Two spring dampers side by side hold up the front of a tracked robot. This part joins their upper eyes to a square bracket on the hull.

Datum: middle of the bracket's front face; x forward, y up, z across, mm.
- Bracket: 60 high, with an upright groove 68.1 wide and 1.5 deep down its face, and two M8 screws at z = ±12 that enter 15.5 beyond the groove's floor.
- Damper eyes: 20 across, 14 wide, at z = ±22, on one 8 mm pin at (38, -4).
- The dampers run forward and down at 42 degrees and swing a few degrees.
- Springs push with 4.1 kN together.
- The pin must come out sideways for service, and not by itself.
- Mud and water.
- 120 a year.

The dampers push back and up, so the clevis is pressed against its bracket and also turned upward, by about 92 N m. The bracket's groove takes its 68 mm width and keeps it square, while two blind M8 threads hold it. Its root is 46 high, so stress there is only a few MPa.

Two slots, 15 wide, take the eyes with 1 of play. Between them stands a 29 mm web, and outside each a 4.5 mm ear. An ear carries about 1 kN, or 28 MPa under the pin. The slots' floor lies 14 behind the pin, which leaves the eyes 4 to swing in.

An M4 set screw from the nose locks the pin. The piece is milled from a 6061 block, with slots and pin hole in one set-up so that the eyes line up.

CAD program (build123d, mm):

```python
"""Front clevis."""

import math
from functools import cache
from build123d import *

def toward(start, length, angle):
    """The point that lies at a length and an angle from another."""
    return (start[0] + length * math.cos(math.radians(angle)), start[1] + length * math.sin(math.radians(angle)))


PITCH = {3: 0.5, 4: 0.7, 5: 0.8, 6: 1, 8: 1.25, 10: 1.5, 12: 1.75}
EDGE = 0.5  # lead-in chamfer
CLEVIS_REACH, PIN_DROP = (-68, 77, 77), 4
DAMPER_X = 22
EYE_SLOT = 15
PIN_D = 8
FLANGE_W = 68
CLEVIS_NOSE = 14
SEAT_DEEP = 1.5  # depth of the bracket's groove, which squares the clevis
BLOCK_W = 60
CLEVIS_SCREWS = 24


def steps(z, *rows):
    """Corner points (diameter, z) of a stepped shaft or bore that begins at z; each row is a diameter and where it ends."""
    points = []
    for d, end in rows:
        points += [(d, z), (d, end)]
        z = end
    return points


def half_section(outside, bore=None, edge=EDGE):
    """The half section of a round piece, with its square outer corners chamfered."""
    bore = bore or [(0, outside[0][1]), (0, outside[-1][1])]
    plain = [Vector(d / 2, 0, z) for d, z in outside + bore[::-1]]
    plain = [p for p, q in zip(plain, plain[1:] + plain[:1]) if (p - q).length > 1e-6]
    points = []
    for a, p, b in zip(plain[-1:] + plain, plain, plain[1:] + plain[:1]):
        u, v = (p - a).normalized(), (b - p).normalized()
        broken = edge and p.X > 0 and u.X * v.Z - u.Z * v.X > 0.99 and min((p - a).length, (b - p).length) > 1.9 * edge
        points += [p - u * edge, p + v * edge] if broken else [p]
    return Face(Wire.make_polygon(points))


def bore(*rows, lead=0):
    """A stepped hole down from each current location; each row is a diameter and its depth."""
    points = steps(0, *((d, -depth) for d, depth in rows))
    if lead:
        points[:1] = [(rows[0][0] + 2 * lead, 0), (rows[0][0], -lead)]
    add(Solid.revolve(half_section(points[::-1], edge=0), 360, Axis.Z), mode=Mode.SUBTRACT)


def tapped(d, depth, pitch=None):
    """A blind thread, with its core hole two and a half pitches deeper."""
    pitch = pitch or PITCH[d]
    bore((d, depth), (round(d - pitch + 0.001, 1), depth + 2.5 * pitch))


def facing(origin, way, x_dir=None):
    return Plane(origin, x_dir, way).location if x_dir else Plane(origin, z_dir=way).location


def radial(centre, r, angle):
    """A place that faces away from a centre, at a radius and an angle."""
    return facing((*toward(centre, r, angle), 0), (*toward((0, 0), 1, angle), 0))


def clevis(reach):
    """Holds the top eyes of two dampers; x runs out from the bracket's face."""
    pin = reach - BLOCK_W / 2
    with BuildPart() as fork:
        with BuildSketch() as outline:
            Polygon((-SEAT_DEEP, -24), (8, -24), (pin - 12, -18), (pin + CLEVIS_NOSE, -18), (pin + CLEVIS_NOSE, 22), (-SEAT_DEEP, 22), align=None)
            fillet(outline.vertices().sort_by_distance((pin + CLEVIS_NOSE, -18))[0], 10)
            fillet(outline.vertices().sort_by_distance((pin + CLEVIS_NOSE, 22))[0], 3)
            fillet(outline.vertices().sort_by_distance((pin - 12, -18))[0], 12)
        extrude(amount=FLANGE_W / 2, both=True)
        with Locations((pin, 0, DAMPER_X), (pin, 0, -DAMPER_X)):
            Box(2 * CLEVIS_NOSE, BLOCK_W, EYE_SLOT, mode=Mode.SUBTRACT)
        with Locations((pin, -PIN_DROP, FLANGE_W / 2)):
            bore((PIN_D, FLANGE_W))
        with Locations(radial((pin, -PIN_DROP), CLEVIS_NOSE, 0)):
            bore((4, CLEVIS_NOSE))  # the pin's set screw
        with Locations(*[facing((-SEAT_DEEP, 0, s * CLEVIS_SCREWS / 2), (-1, 0, 0)) for s in (1, -1)]):
            tapped(8, 17.5)
    return fork.part


@cache
def make_front_clevis():
    return clevis(-CLEVIS_REACH[0])


result = make_front_clevis()
```
